For packing, the upright fin of a survey plane comes off its tail with one screw. Design the mount that stays behind. Frame: y aft in the plane, heights from the flat on top of the tailplane, in mm.

- Two M3 bolts at y = 1050 and 1132 hold it down; their heads, 5.5 across, are fitted from above.
- Foam fin: 22 thick at its root, which starts 2 above the flat. It can be hollowed to fit over the mount.
- Fin spar: a 6 mm carbon tube at y = 1116, pushed in from above.
- Fin screw: M3, from the left, at y = 1076, height 10.
- Rudder lead: through a 4.5 x 10 opening at y = 1096, to a socket 12.4 x 5.7 and 10 deep that faces up.
- Side load: 15 N, 150 above the fin's root.
- The flat is 27 wide and runs from about y = 1048 to 1134; past both ends the tailplane's top curves down below it.
- 1,000 a year.

The side load makes 15 x 150 = 2,250 N mm, far too much for foam to pass on over a few millimetres. It goes through the fin's spar into a socket 16 mm deep: 2,250 / (6 x 16² / 6) = 9 MPa at the socket's ends, easy for PA6-GF30. Injection moulding gives that socket, the rail and the foot in one piece.

With the 0.6° draft of the rest of the rail, the socket would open from 6.1 mm at the bottom to 6.44 mm at the mouth, and the fin could lean (0.05 + 0.22) / 16 = 0.017, or 1°, either way before the spar bears. So the socket's core pin has only 0.1° of draft, and is polished lengthwise to let go of the plastic: 6.1 mm at the bottom and 6.16 mm at the mouth. That halves the lean, to (0.05 + 0.08) / 16 = 0.008, or 0.5°.

The rail is 10 mm wide and 98 mm long, so the fin's foam keeps about 6 mm on each side at its thickest, and the length keeps the fin straight. A foot 26 mm wide and 2 mm thick spreads the tipping load on the tail, over the 86 mm of the flat; its ends hang about 12 mm past the flat and carry nothing.

Inside, the rail is hollow from the top with 2 mm walls. That keeps the plastic even, and makes room for the bolt heads and the rudder's socket. Solid plastic stays round the spar's socket and behind the fin screw, where a 4 mm hole takes a threaded insert. That hole runs sideways, so it is drilled after moulding.

CAD program (build123d, mm):

```python
"""Fin rail."""

import math
from typing import NamedTuple
from build123d import *

DRAFT = 0.6
M3_CLEAR = 3.4
INSERT_D = 4
INSERT_LONG = 4
TAIL_Z, TAIL_FLAT = 204, 7
TAIL_SPAR_D = 6
FIN_SPAR_Y = 1116
TAIL_BOLTS = (1050, 1132)
TAIL_WIRE_Y = 1096
FIN_SCREW_Y = 1076
FIN_SCREW_Z = 221
TAIL_WIRE_SLOT = (4.5, 10)
RAIL_FRONT, RAIL_BACK, RAIL_HALF, RAIL_HIGH, RAIL_WALL, RAIL_FOOT = 1042, 1140, 5, 16, 2, (13, 6, 2)
CUT = Mode.SUBTRACT


def rod(d, start, end):
    way = Vector(end) - Vector(start)
    return Solid.make_cylinder(d / 2, way.length, Plane(start, z_dir=way))


class Bore(NamedTuple):
    """A hole that is drilled after moulding."""
    at: Vector
    along: Vector
    d: float
    depth: float
    pitch: float = 0  # if it is tapped

    def solid(self):
        r, point = self.d / 2, self.d / 2 / math.tan(math.radians(59))
        half = Wire.make_polygon([(0, 0, -1), (r, 0, -1), (r, 0, self.depth), (0, 0, self.depth + point)])
        return Solid.revolve(Face(half), 360, Axis.Z).moved(Plane(self.at, z_dir=self.along).location)


def outline(corners):
    """A sketch through corners (x, y) or (x, y, radius)."""
    with BuildSketch() as sketch:
        add(Face(Wire.make_polygon([c[:2] for c in corners])))
        for x, y, *radius in corners:
            if radius:
                fillet(sketch.vertices().sort_by_distance((x, y, 0))[0], radius[0])
    return sketch.sketch


def window(x0, x1, y0, y1, r=0):
    return outline([(x, y, r) if r else (x, y) for x, y in ((x0, y0), (x1, y0), (x1, y1), (x0, y1))])


def upward(sketch, z0, z1):
    return Solid.extrude((Plane.XY.offset(z0) * sketch).face(), (0, 0, z1 - z0))


def wire_slot(grow, z0, z1):
    half_x, half_y = (size / 2 + grow for size in TAIL_WIRE_SLOT)
    return upward(window(-half_x, half_x, TAIL_WIRE_Y - half_y, TAIL_WIRE_Y + half_y, 1.5 + grow), z0, z1)


RAIL_BORES = [Bore(Vector(RAIL_HALF, FIN_SCREW_Y, FIN_SCREW_Z - TAIL_Z - TAIL_FLAT), Vector(-1, 0, 0), INSERT_D, INSERT_LONG + 1)]


def fin_rail_blank():
    half, over, foot = RAIL_FOOT
    inner = RAIL_HALF - RAIL_WALL
    with BuildPart() as rail:
        with BuildSketch():
            add(window(-half, half, RAIL_FRONT - over, RAIL_BACK + over, 4))
        extrude(amount=foot)
        with BuildSketch(Plane.XY.offset(foot)):
            add(window(-RAIL_HALF, RAIL_HALF, RAIL_FRONT, RAIL_BACK, 2))
        extrude(amount=RAIL_HIGH, taper=DRAFT)
        with BuildSketch(Plane.XY.offset(foot + RAIL_HIGH)):
            add([window(-inner, inner, RAIL_FRONT + RAIL_WALL, FIN_SPAR_Y - 5, 1), window(-inner, inner, FIN_SPAR_Y + 5, RAIL_BACK - RAIL_WALL, 1)])
            add(window(RAIL_HALF - INSERT_LONG - 0.2, RAIL_HALF, FIN_SCREW_Y - INSERT_D, FIN_SCREW_Y + INSERT_D, 1), mode=CUT)  # the insert's boss
            with Locations(*[(0, y) for y in TAIL_BOLTS]):
                Circle(3.3)
        extrude(amount=-RAIL_HIGH, taper=DRAFT, mode=CUT)
        # the spar's socket, with only 0.1° of draft, so that the fin hardly leans
        add(Solid.make_cone(TAIL_SPAR_D / 2 + 0.05, TAIL_SPAR_D / 2 + 0.08, RAIL_HIGH, Plane((0, FIN_SPAR_Y, foot))), mode=CUT)
        add([wire_slot(0, -1, foot + 1), *[rod(M3_CLEAR, (0, y, -1), (0, y, foot + 1)) for y in TAIL_BOLTS]], mode=CUT)
    return rail.part


blank = fin_rail_blank()
bores = RAIL_BORES

with BuildPart() as piece:
    add(blank)
    add([b.solid() for b in bores], mode=CUT)

result = piece.part
```
